Where the encoder cable leaves a servo motor, two leak paths have to be closed: round the cable, and under the plate that covers the opening.

Datum is the middle of the plate's underside:
- The cable, 5.5 across, passes at x -6.4, square to the plate.
- The plate is 3 thick. Its cable hole widens from 6.65 below to 6.75 above; the top 0.8 is opened to 7.8.
- Its underside has a pocket 0.8 deep and 10.3 wide, with round ends centred at x ±6.4.
- The metal seat opposite has an opening 8.2 wide with the same end centres.
- The cable bends away just outside and shouldn't rub on the plate's edge.

IP65 against splashes and oil mist, in air up to 40 °C on a warm motor. The fitter should have as few loose pieces as possible. 20,000 a year.

One moulding closes both paths, so there is one piece to fit and no joint between two seals. NBR withstands the oil.

The pad is 10 mm wide, with ends centred like the pocket's. That leaves 0.15 mm of side play and covers the opening by 0.9 mm all round. This is a narrow land, so the pad has to lie straight. At 1 mm thick in a 0.8 mm pocket it is squeezed by a fifth.

The sleeve stands on the pad at x -6.4. Its 5.3 mm bore grips the 5.5 mm cable, and its 6.8 mm outside fills the plate's hole. The wall goes from 0.75 mm to about 0.6 mm, again roughly a fifth.

The whole piece is 4.7 mm high, so the sleeve ends 1.5 mm above the plate. The cable then bends against rubber and not against the metal edge.

The part in FreeCAD (millimetres):

```python
"""Outlet grommet. The encoder lead's sleeve and the plate's gasket in one. Origin: the middle of its underside."""

import FreeCAD as App
import Part
from FreeCAD import Vector

PLATE_T = 3
LEAD_OFF = 6.4
SEAL_PAD_W = 10
SEAL_PAD_T = 1
SEAL_POCKET_H = 0.8
SLEEVE_D = 6.8
SLEEVE_OUT = 1.5
GROMMET_BORE = 5.3

height = SEAL_PAD_T - SEAL_POCKET_H + PLATE_T + SLEEVE_OUT

r = SEAL_PAD_W / 2
slot = Part.Wire([
    Part.LineSegment(Vector(-LEAD_OFF, -r, 0), Vector(LEAD_OFF, -r, 0)).toShape(),
    Part.Arc(Vector(LEAD_OFF, -r, 0), Vector(LEAD_OFF + r, 0, 0), Vector(LEAD_OFF, r, 0)).toShape(),
    Part.LineSegment(Vector(LEAD_OFF, r, 0), Vector(-LEAD_OFF, r, 0)).toShape(),
    Part.Arc(Vector(-LEAD_OFF, r, 0), Vector(-LEAD_OFF - r, 0, 0), Vector(-LEAD_OFF, -r, 0)).toShape(),
])
pad = Part.Face(slot).extrude(Vector(0, 0, SEAL_PAD_T))

lead = Vector(-LEAD_OFF, 0, 0)
sleeve = Part.makeCylinder(SLEEVE_D / 2, height, lead)
bore = Part.makeCylinder(GROMMET_BORE / 2, height + 2, lead - Vector(0, 0, 1))
grommet = pad.fuse(sleeve).removeSplitter().cut(bore)

result = grommet
Part.show(result)
```
